- Closes a robotic mower's dry electronics box against hosing (IPX6); 60,000 a year.
- Datum: joint plane z = 0, centre line x = 0, rear axle y = 0, nose negative.
- Box opening, half: (142, −370), (142, −178), (96, −128), (96, 112), corner radii 28, 20, 20, 20. A 3 mm seal runs 4.6 mm outside it, 1.2 mm deep in the box.
- Joint screws, 4.2 mm: x ±76, 142, 154, 154, 108, 108, 35 at y −382, −370, −268, −195, −85, 70, 124.
- Inside: antenna to z 18 at the nose; 8 mm guide rods at (±54, −118), tops z 64.5, on which a carriage, reaching forward to y −220, must stop at z 55; caster boots, tops z 9, at (±124, −343); a circuit board, top z −4.4, out to x ±139.5 between y −331 and −296.
- Through the roof: 20 mm drum neck with 20 × 30 × 5 seal at (0, −74), above the drum's 40 mm shoulder at z 57; 20 mm socket at (0, −12), screws at x ±19; 6 mm vent at (0, 92).
- Above: arch liners at z 68, screws (±84, −42 and 30); deck bosses at z 68, (±54, 132); shell ears at z 46, (±100, −300), and z 72, (±84, −130 and 70); stop stem down to z 52 at y −254, and its yoke down to z 67.7 as far back as y −215.

The roof has two levels. It stands 68 mm above the joint where guide rods and liners need it, and drops to 24 mm at the nose, which clears the antenna below and the stop stem above.

At this volume it is injection moulded in PP with 30% glass, stiff enough to press a seal between screws. Walls are 3.3 mm with 1.5° to 2° draft.

- The flange has a groove 3.7 mm wide and 1.2 mm deep. With the box's half, the 3 mm cord is squeezed to 2.4 mm. A lip reaching 4 mm into the box locates the lid.
- All 14 joint screws enter blind bosses outside the seal, so none is a leak path.
- The deck's tail screws pass up through hollow towers, also shut off from the box.
- Sockets under the roof hold the rods. The right one is 0.8 mm longer sideways, so that spacing errors don't strain them.
- A raised collar holds the drum's seal, pairs of ribs carry the shell's ears, and two posts keep the boots on.

CAD program (FreeCAD, mm):

```python
"""Lid. The joint plane lies at z = 150 here, so every z is the brief's plus 150."""

import math
import FreeCAD as App
import Part
from FreeCAD import Vector

SIDES = (1, -1)  # left, right
DRAFT = 1.0
SLOPE = math.tan(math.radians(DRAFT))
XY = App.Placement()
XZ = App.Placement(Vector(), App.Rotation(Vector(1, 0, 0), 90))
YZ = App.Placement(Vector(), App.Rotation(Vector(1, 1, 1), 120))


def both(points):
    """The points and their mirror images across the centre line."""
    return [(side * p[0], *p[1:]) for p in points for side in SIDES]


CASTER_X = 124
CASTER_Y = -318
TRAIL = 25
EAR_Z = 222
FRONT_EAR_Z = 196
EARS = [(100, -300, FRONT_EAR_Z), (84, -130, EAR_Z), (84, 70, EAR_Z)]
LINER_SCREWS = [(84, -42), (84, 30)]
DIAL_Y = -74
PILOT = {2.2: 1.76, 2.9: 2.32, 4.2: 3.36}  # holes for thread-forming screws
TUB = [(142, -370, 28), (142, -178, 20), (96, -128, 20), (96, 112, 20)]  # the left half of the room, at the rim
TUB_WALL, TUB_DRAFT, RIM_Z, FLANGE = 3.5, 1.5, 150, 17
LID_WALL, LID_Z, LID_NOSE_Z, LID_HALF, LID_RAMP = 3.3, 218, 174, 94, (-258, -228, 210, -190)
TAIL_SCREWS = both([(54, 132)])
TOWER_ROOF = 3.4
SEAL_OUT = 4.6
SEAL_GROOVE = (3.7, 1.2)
LID_SCREWS = both([(76, -382), (142, -370), (154, -268), (154, -195), (108, -85), (108, 70), (35, 124)])
SOCKET_Y = -12
SOCKET_HOLE = 20
VENT = (0, 92)
SOCKET_SCREWS = both([(19, SOCKET_Y)])
STEM_TOWER = 130
SWIVELS = both([(CASTER_X, CASTER_Y - TRAIL)])
BOOT_H = 29
GUIDES = both([(54, -118)])
GUIDE_D = 8
GUIDE_Z = (117, 205)
DRUM_Z = (126, 207)
JOURNAL_D = 20


def outline(points, z=0, grow=0):
    """A wire at height z through corners (u, v) or (u, v, radius), with its sides moved out by grow."""
    corners = [Vector(p[0], p[1], z) for p in points]
    area = sum(a.x * b.y - a.y * b.x for a, b in zip(corners, corners[1:] + corners[:1]))
    turn = 1 if area > 0 else -1
    ends, arcs = [], []
    for k, p in enumerate(points):
        come = (corners[k] - corners[k - 1]).normalize()
        go = (corners[(k + 1) % len(points)] - corners[k]).normalize()
        out = (come + go).cross(Vector(0, 0, turn)) * (1 / (1 + come.dot(go)))
        at, convex = corners[k] + out * grow, 1 if come.cross(go).z * turn > 0 else -1
        r = max(p[2] + convex * grow, 0.2) if len(p) > 2 else 0
        half = come.getAngle(go) / 2
        run = r * math.tan(half)
        ends.append((at - come * run, at + go * run))
        if r:
            middle = at + (go - come).normalize() * (r / math.cos(half) - r)
            arcs.append([Part.Arc(ends[-1][0], middle, ends[-1][1]).toShape()])
        else:
            arcs.append([])
    edges = []
    for arc, a, b in zip(arcs, ends, ends[1:] + ends[:1]):
        edges += arc
        if (a[1] - b[0]).Length > 1e-6:
            edges.append(Part.LineSegment(a[1], b[0]).toShape())
    return Part.Wire(edges)


def oblong(width, length, r=0, x=0, y=0):
    """The corners of a rounded rectangle."""
    return [(x + u * width / 2, y + v * length / 2, r)[:3 if r else 2] for u, v in ((-1, -1), (1, -1), (1, 1), (-1, 1))]


def prism(points, z0, z1, draft=0, grow=0, plane=XY):
    """The outline at z0 carried to z1; with draft it narrows on the way."""
    start = outline(points, z0, grow)
    if draft:
        end = outline(points, z1, grow - abs(z1 - z0) * math.tan(math.radians(draft)))
        solid = Part.makeLoft([start, end], True, True)
    else:
        solid = Part.Face(start).extrude(Vector(0, 0, z1 - z0))
    solid.Placement = plane
    return solid


def across(points, half=300, grow=0):
    """A side view (y, z), carried right across the mower."""
    return prism(points, -half, half, grow=grow, plane=YZ)


def spun(points, places=((0, 0),)):
    """Round features of a half section (r, z), upright at each place."""
    corners = [Vector(r, 0, z) for r, z in points]
    section = Part.Face(Part.makePolygon(corners + corners[:1]))
    solid = section.revolve(Vector(0, 0, 0), Vector(0, 0, 1), 360)
    return [solid.translated(Vector(x, y, 0)) for x, y in places]


def pegs(places, d, z0, z1, draft=0):
    """Round bosses or core pins of diameter d at z0, which narrow toward z1."""
    return spun([(0, z0), (d / 2, z0), (d / 2 - abs(z1 - z0) * math.tan(math.radians(draft)), z1), (0, z1)], places)


def pilots(places, screw, z0, z1):
    """Cored holes for thread-forming screws, from the mouth at z0."""
    way, r = math.copysign(1, z1 - z0), PILOT[screw] / 2
    return spun([(0, z0 - way * 0.2), (r + 0.5, z0 - way * 0.2), (r, z0 + way * 0.3), (r - abs(z1 - z0) * SLOPE * 0.6, z1), (0, z1)], places)


def tub_outline():
    return [*TUB, *[(-x, y, r) for x, y, r in reversed(TUB)]]


def tower(places, z0, z1, top_r, wall, floor=3, draft=DRAFT):
    """A hollow post that opens through the floor at z0: the post, and its hollow."""
    lean = (z1 - z0) * math.tan(math.radians(draft))
    posts = spun([(0, z0 + 1), (top_r + lean, z0 + 1), (top_r, z1), (0, z1)], places)
    hollows = spun([(0, z0 - 1), (top_r + lean - wall, z0 - 1), (top_r - wall + floor * SLOPE, z1 - floor), (0, z1 - floor)], places)
    return posts, hollows


def seat(places, d, z0, z1, lead=0.5):
    """A bore from its mouth at z0 to its floor at z1, with a lead-in."""
    way = math.copysign(1, z1 - z0)
    return spun([(0, z0 - way * 0.2), (d / 2 + lead + 0.2, z0 - way * 0.2), (d / 2, z0 + way * lead), (d / 2, z1), (0, z1)], places)


def seal_groove(z0, z1):
    outer = prism(tub_outline(), z0, z1, grow=SEAL_OUT + SEAL_GROOVE[0] / 2)
    return outer.cut(prism(tub_outline(), z0, z1, grow=SEAL_OUT - SEAL_GROOVE[0] / 2))


def rod_sockets(z0, z1, lead):
    """The left guide rod is located. The right one floats sideways, so that no error in their spacing jams the carriage."""
    (left, (x, y)), d = GUIDES, GUIDE_D + 0.12
    way, slot = math.copysign(1, z1 - z0), oblong(d + 0.8, d, d / 2 - 0.05, x, y)
    return [*seat([left], d, z0, z1, lead), prism(slot, z0, z1), prism(slot, z0 - way * 0.2, z0 + way * (lead + 0.1), 45, lead + 0.2)]


def lid_body(inset=0):
    foot, lean = RIM_Z - inset * 2, math.tan(math.radians(2))
    hat = [(170, 130), (170, LID_NOSE_Z), (LID_HALF, LID_NOSE_Z, 0.5), (LID_HALF - (LID_Z + 2 - LID_NOSE_Z) * lean, LID_Z + 2)]
    body = prism(tub_outline(), foot, 230, TUB_DRAFT, -inset * (1 - 2 * math.tan(math.radians(TUB_DRAFT))))
    body = body.common(across([(-400, 130), (-400, LID_NOSE_Z), (LID_RAMP[0], LID_NOSE_Z, 6), (*LID_RAMP[1:3], 14),
                               (LID_RAMP[3], LID_Z, 40), (150, LID_Z), (150, 130)], grow=-inset))
    body = body.common(prism([*hat, *[(-p[0], *p[1:]) for p in reversed(hat)]], -200, 400, grow=-inset, plane=XZ))
    return body.removeSplitter()


def ear_rests():
    """Two ribs under each of the shell's ears, with room for its screw's head between them."""
    return [prism(oblong(16, 2.2, 0, x, y + side * 6), z + 0.1, (LID_NOSE_Z if z == FRONT_EAR_Z else LID_Z) - 1, -0.6) for x, y, z in both(EARS) for side in SIDES]


def make_lid():
    top, roof = RIM_Z + TUB_WALL, LID_Z - LID_WALL
    posts, hollows = tower(TAIL_SCREWS, RIM_Z, LID_Z, 7.2, 2.6, TOWER_ROOF)
    webs = [prism(oblong(2.2, 24, 0, x, y - 13), LID_Z - 8, top - 1, -0.5) for x, y in TAIL_SCREWS]
    lid = lid_body()
    lid = lid.fuse([prism(tub_outline(), RIM_Z, top, grow=FLANGE), prism(tub_outline(), RIM_Z + 1, RIM_Z - 4, 6, -0.2),
                    *pegs(LID_SCREWS, 8.6, top - 1, top + 12, 0.5), *ear_rests(), *posts, *webs, *pegs(TAIL_SCREWS, 20, RIM_Z, top),
                    *pegs([(0, DIAL_Y)], 36.5, LID_Z - 1, LID_Z + 5.5, DRAFT)]).removeSplitter()
    lid = lid.cut(lid_body(LID_WALL)).removeSplitter()
    lid = lid.fuse([*pegs(GUIDES, 14.5, roof + 1, GUIDE_Z[1], DRAFT),
                    *pegs([*both(LINER_SCREWS), *SOCKET_SCREWS], 6.4, roof + 1, LID_Z - 10.5, DRAFT),
                    *pegs([(0, DIAL_Y)], JOURNAL_D + 7, roof + 1, DRUM_Z[1] + 0.3, DRAFT),
                    *pegs(SWIVELS, 5, LID_NOSE_Z - 1, STEM_TOWER + BOOT_H + 0.5, 0.8)]).removeSplitter()
    lid = lid.cut([*hollows, seal_groove(RIM_Z - 1, RIM_Z + SEAL_GROOVE[1]), *pilots(LID_SCREWS, 4.2, RIM_Z, top + 9.8),
                   *pegs(TAIL_SCREWS, 4.6, roof - 1, LID_Z + 1), *rod_sockets(GUIDE_Z[1], roof, 1.5),
                   *seat([(0, DIAL_Y)], JOURNAL_D + 0.35, DRUM_Z[1] + 0.3, LID_Z + 2, 1.5),
                   *seat([(0, DIAL_Y)], 30, LID_Z + 5.5, LID_Z + 0.5), *pegs([(0, SOCKET_Y)], SOCKET_HOLE, roof - 1, LID_Z + 1, -DRAFT),
                   *pilots([*both(LINER_SCREWS), *SOCKET_SCREWS], 2.9, LID_Z, LID_Z - 8), *pegs([VENT], 6, roof - 1, LID_Z + 1)])
    return lid.removeSplitter()


result = make_lid()
Part.show(result)
```
